Seal a 12 mm hole in a flat plastic face, at the outlet of an artificial stomach. The seal rides on the end of a screw that turns as it closes.

- Datum: the flat face round the hole.
- The screw ends in a nose 15 mm across and 1.25 mm long, then a neck 13.5 mm across and 2 mm long, then a disc of 19 mm.
- When shut, the nose rests on the datum and the disc is 3.25 mm above it.
- The seal has to snap on by hand, and is washed in place.
- Mounted on the screw, it passes through a 20.9 mm hole.
- Pressure to hold: 0.033 MPa, with acid meal.
- Quantity: two a year.

The nose is a hard stop, so the seal only has to be a soft ring round it, a little taller than the 3.25 mm it is given. I make it 4 mm: closing squeezes it by 19 %, and no amount of turning adds to that.

Silicone takes the acid and the washing, and stretches over the nose. The bore is 15 mm for the first 2 mm, round the nose, and 13.5 mm for the other 2 mm. That step fills the neck and holds the ring behind the nose.

The outside is 20 mm at the sealing face, which passes the 20.9 mm hole, and narrows to 19 mm at the disc. The face is thus 2.5 mm wide. With its widest edge at one end, the ring comes out of a simple two-part mould, pressed hot, with a stepped pin for the bore.

The part in CadQuery (millimetres):

```python
"""Stopper. A ring round the screw's nose, squeezed 19 % when that lands; z = 0 is its sealing face."""

import cadquery as cq

STOPPER_D, STOPPER_T, STOPPER_SEATED = 20, 4, 3.25
DISC_D = 19
NOSE_D, NOSE_L, NOSE_NECK_D = 15, 1.25, 13.5  # the stopper snaps over this nose, which lands on the flat face when the hole is shut


step = STOPPER_T - STOPPER_SEATED + NOSE_L
result = (
    cq.Workplane("XZ")
    .polyline([
        (NOSE_D / 2, 0),
        (STOPPER_D / 2, 0),
        (DISC_D / 2, STOPPER_T),
        (NOSE_NECK_D / 2, STOPPER_T),
        (NOSE_NECK_D / 2, step),
        (NOSE_D / 2, step),
    ])
    .close()
    .revolve(360, (0, 0, 0), (0, 1, 0))
)
```
